This part carries a lamp turret of about 8 kg on a robot's deck and turns it with up to 4.5 Nm, while two cables with their plugs hang through its middle; 30 are needed a year. Measured down from the turret disc's underside, two 80 × 100 × 10 ball bearings lie at 7 to 17 and 29 to 39 mm, with inner rings 86 mm across at the rim and a fixed housing level with the upper one's top, and a belt pulley's recess, 80.05 mm across, has its floor at 42 mm. The disc has three M4 screw holes at 0 and ±50 degrees and two 4.1 mm pin holes at ±120 degrees, all on a 46 mm radius, and two 18 mm cable holes 37 mm from the axis; the pulley has six M3 screw holes, 60 degrees apart from 0, and one 3.1 mm pin hole at 30 degrees, all on a 37 mm radius, and the deck cover's opening is 108 mm across.

The loads are small, so the cables and the screws share out the section. An outside of 79.98 mm slides into both bearings by hand. A 68 mm bore then leaves a 6 mm wall, just enough for M3 threads on the 37 mm radius with 1.5 mm of metal on each side.

The disc's cable holes lie partly above that wall, so the bore flares to 82 mm at the top and the cables meet a slope instead of a square edge.

An 85 mm shoulder rests on the upper bearing's inner ring only and carries the turret's weight. It also lifts the flange 1 mm clear of the fixed housing. The flange is 104 mm across, which leaves 2 mm to the deck cover, and 6 mm thick for the M4 threads. Two pins in it centre the turret before the screws go in, and one pin at the lower end fixes the pulley's angle.

Every diameter is concentric, so it is turned from 6061-T6 tube, then drilled, tapped and reamed.

The model, in CadQuery:

```python
"""Spindle. Hollow: the lamp and camera cables hang through it.
z = 0 is its lower end, 42 mm below the turret disc's underside, and +z is up; DISC_Z, BEARING_ZS and SPINDLE_Z are heights on the robot."""

import math
import cadquery as cq

DISC_Z = 407
BEARING_D = 80
BEARING_W = 10
BEARING_ZS = (368, 390)
SPINDLE_Z, SPINDLE_BORE, SPINDLE_MOUTH, SPINDLE_FLANGE_D, SPINDLE_FLANGE_T, SHOULDER_D = 365, 68, 82, 104, 6, 85
FLANGE_BOLT_R, FLANGE_BOLTS, FLANGE_DOWELS, PULLEY_BOLT_R = 46, (0, 50, -50), (120, -120), 37
PULLEY_BOLT_DEPTH = 9
PULLEY_PIN_DEPTH = 6


def ring(radius, bearings):
    return [(radius * math.sin(math.radians(b)), radius * math.cos(math.radians(b))) for b in bearings]


PULLEY_BOLTS = ring(PULLEY_BOLT_R, range(0, 360, 60))
PULLEY_PIN = ring(PULLEY_BOLT_R, [30])
SPINDLE_H = DISC_Z - SPINDLE_Z
EDGE = 0.5  # lead-in chamfers
JOURNAL_D, JOURNAL_L = BEARING_D - 0.02, BEARING_ZS[1] + BEARING_W - SPINDLE_Z

flare = (SPINDLE_MOUTH - SPINDLE_BORE) / 2
profile = [
    (SPINDLE_BORE / 2, 0),
    (JOURNAL_D / 2 - EDGE, 0),
    (JOURNAL_D / 2, EDGE),
    (JOURNAL_D / 2, JOURNAL_L),
    (SHOULDER_D / 2, JOURNAL_L),
    (SHOULDER_D / 2, SPINDLE_H - SPINDLE_FLANGE_T),
    (SPINDLE_FLANGE_D / 2, SPINDLE_H - SPINDLE_FLANGE_T),
    (SPINDLE_FLANGE_D / 2, SPINDLE_H),
    (SPINDLE_MOUTH / 2, SPINDLE_H),
    (SPINDLE_BORE / 2, SPINDLE_H - flare),
]
spindle = cq.Workplane("XZ").polyline(profile).close().revolve(360, (0, 0), (0, 1))

spindle = (
    spindle.copyWorkplane(cq.Workplane("XY", origin=(0, 0, SPINDLE_H)))
    .pushPoints(ring(FLANGE_BOLT_R, FLANGE_BOLTS + FLANGE_DOWELS))
    .hole(4, SPINDLE_FLANGE_T)
)

pulley_bolts = cq.Workplane("XY").pushPoints(PULLEY_BOLTS).circle(3 / 2).extrude(PULLEY_BOLT_DEPTH)
pulley_pin = (
    cq.Workplane("XY")
    .pushPoints(PULLEY_PIN)
    .circle(3 / 2)
    .extrude(PULLEY_PIN_DEPTH)
)
x, y = PULLEY_PIN[0]
point = cq.Solid.makeCone(1.5, 0, 0.9, pnt=cq.Vector(x, y, PULLEY_PIN_DEPTH))  # the drill's point

result = spindle.cut(pulley_bolts).cut(pulley_pin).cut(cq.Workplane(obj=point))
```
